Two of these hold a plastic fuel tank down on its tray in a mower that bounces over rough banks. The tank is 170 mm from front to rear and 138 mm high, with edges of 25 mm radius, and rests on foam pads that are 6 mm thick when free and should be squeezed to 4 mm. The tray is flat and has an M6 clearance hole 104 mm ahead of the tank's centre and another 104 mm behind it, for each strap. Full, the tank weighs about 6.5 kg, and shocks of 3 g can throw it upward. Fuel drips and damp are likely. We need 600 a year.

A strap of fixed shape sets the squeeze by itself: its inside height is 138 + 4 = 142 mm, so the foam is at 4 mm when the feet touch the tray. Nobody has to judge a tension.

I cut a 25 mm wide strip from 1.5 mm DC01 and fold it over the tank, with 25 mm inside radii at the top to match the tank's edges. Feet turn outward to 116 mm from the middle and have 6.6 mm holes at 104.

A 3 g throw lifts with 190 N, or 48 N on each of the four legs. The screw is about 18 mm from the leg, so the foot bends with 0.86 N m, or 92 MPa. The foam's squeeze adds to this, so the feet are to be checked on the first set. Zinc plating guards the steel.

The part in build123d (millimetres):

```python
"""Tank strap."""

from math import acos, sin, tan
from build123d import *

CUT = Mode.SUBTRACT
ON_FACE = (Align.CENTER, Align.CENTER, Align.MIN)
CLEAR = {3: 3.4, 5: 5.5, 6: 6.6, 8: 9, 10: 11, 12: 13, 14: 16}  # clearance holes
TANK = (360, 170, 138)
TANK_R = 25
STRAP_T = 1.5
STRAP_SCREW_Y = 104
FOAM_SQUEEZED = 4


def rounded(corners, plane=Plane.XY):
    """A polygon whose corners are (u, v) or (u, v, radius)."""
    if sum(a[0] * b[1] - a[1] * b[0] for a, b in zip(corners, [*corners[1:], corners[0]])) < 0:
        corners = corners[::-1]
    ends = []
    for before, corner, after in zip([corners[-1], *corners], corners, [*corners[1:], corners[0]]):
        at, radius = Vector(*corner[:2]), corner[2] if len(corner) > 2 else 0
        back, on = (Vector(*before[:2]) - at).normalized(), (Vector(*after[:2]) - at).normalized()
        half = acos(max(-1, min(1, back.dot(on)))) / 2
        crown = at + (back + on).normalized() * (radius / sin(half) - radius) if radius else None
        ends.append((at + back * (radius / tan(half)), crown, at + on * (radius / tan(half))))
    with BuildSketch(plane) as sketch:
        with BuildLine():
            for (start, crown, end), following in zip(ends, [*ends[1:], ends[0]]):
                if crown is not None:
                    ThreePointArc(start, crown, end)
                Line(end, following[0])
        make_face()
    return sketch.sketch


def beside(line, gap):
    """The open polyline that runs gap to the left of another."""
    ways = [(Vector(*b[:2]) - Vector(*a[:2])).normalized() for a, b in zip(line, line[1:])]
    lefts = [Vector(-w.Y, w.X) for w in ways]
    shifts = [(a + b) * (gap / (1 + a.dot(b))) for a, b in zip([lefts[0], *lefts], [*lefts, lefts[-1]])]
    return [(p[0] + s.X, p[1] + s.Y) for p, s in zip(line, shifts)]


def folded(line, t, radius, plane=Plane.XY):
    """The section of a bent sheet, t thick to the left of line; a third figure at a corner is its own inside radius."""
    near, far = [p[:2] for p in line], beside(line, t)
    for k in range(1, len(line) - 1):
        a, b, c = (Vector(*p[:2]) for p in line[k - 1 : k + 2])
        inside, to_left = line[k][2] if len(line[k]) > 2 else radius, (b - a).cross(c - b).Z > 0
        near[k], far[k] = (*near[k], inside + t * to_left), (*far[k], inside + t * (not to_left))
    return rounded(near + far[::-1], plane)


def disc(d, z0, z1, at=((0, 0),), mode=Mode.ADD):
    with Locations(*[(x, y, z0) for x, y in at]):
        Cylinder(d / 2, z1 - z0, align=ON_FACE, mode=mode)


half, top, foot = TANK[1] / 2, TANK[2] + FOAM_SQUEEZED, STRAP_SCREW_Y + 12
with BuildPart() as strap:
    extrude(folded([(-foot, 0), (-half, 0), (-half, top, TANK_R), (half, top, TANK_R), (half, 0), (foot, 0)], STRAP_T, STRAP_T, Plane.YZ), 12.5, both=True)
    disc(CLEAR[6], 0, STRAP_T, [(0, -STRAP_SCREW_Y), (0, STRAP_SCREW_Y)], CUT)

result = strap.part
```
